An actuator's rod turns a lift lever on a slope mower through a 12 mm pin. The rod's eye runs well to the side of the lever, and the pin needs support across that gap.
- Lever: 8 mm steel plate; the part may be welded to its outer face.
- Rod eye: 20 mm wide, its near face 19 mm from the lever's outer face. It must turn freely.
- Force: 1,500 N, square to the pin.
- During assembly the lever comes up beside a flange of the chassis, with this part on it. Only this part passes through the flange, by a slot 32 mm wide that is open toward the lever and ends 22 mm from its outer face.
- Wet grass and dust; 800 a year.

Without support, the eye's middle would be 29 mm from the lever: 1,500 N × 29 mm = 43.5 N m, or 260 MPa in a 12 mm pin. A boss 18.5 mm long closes the gap to 0.5 mm. The pin then overhangs by only 10.5 mm and sees 94 MPa.

The boss itself now carries the 43.5 N m at its weld. With 24 mm outside and a 12 mm bore it has a section modulus of 1,270 mm³, so it sees 34 MPa. The 24 mm also leaves 4 mm on each side in the slot.

It is S235, which welds well to the lever, drilled and parted from bar. The bore is reamed in line with the lever's hole after welding, so that the pin bears over the full length.

The model, in build123d:

```python
"""Crank boss. Welded to the front lever; it carries the pin right up to the rod's eye."""

from build123d import *

LEVER_X = 388
LEVER_T = 8
PIN_D = 12
ACTUATOR_X = 425
EYE_W = 20
CRANK_BOSS_D, CRANK_BOSS = 24, ACTUATOR_X - EYE_W / 2 - 0.5 - LEVER_X - LEVER_T
d = CRANK_BOSS_D
bore = PIN_D
length = CRANK_BOSS
edge = 0

with BuildPart() as part:
    with BuildSketch():
        Circle(d / 2)
        Circle(bore / 2, mode=Mode.SUBTRACT)
    extrude(amount=length)
    if edge:
        chamfer(part.edges().filter_by(GeomType.CIRCLE), edge)

result = part.part
```
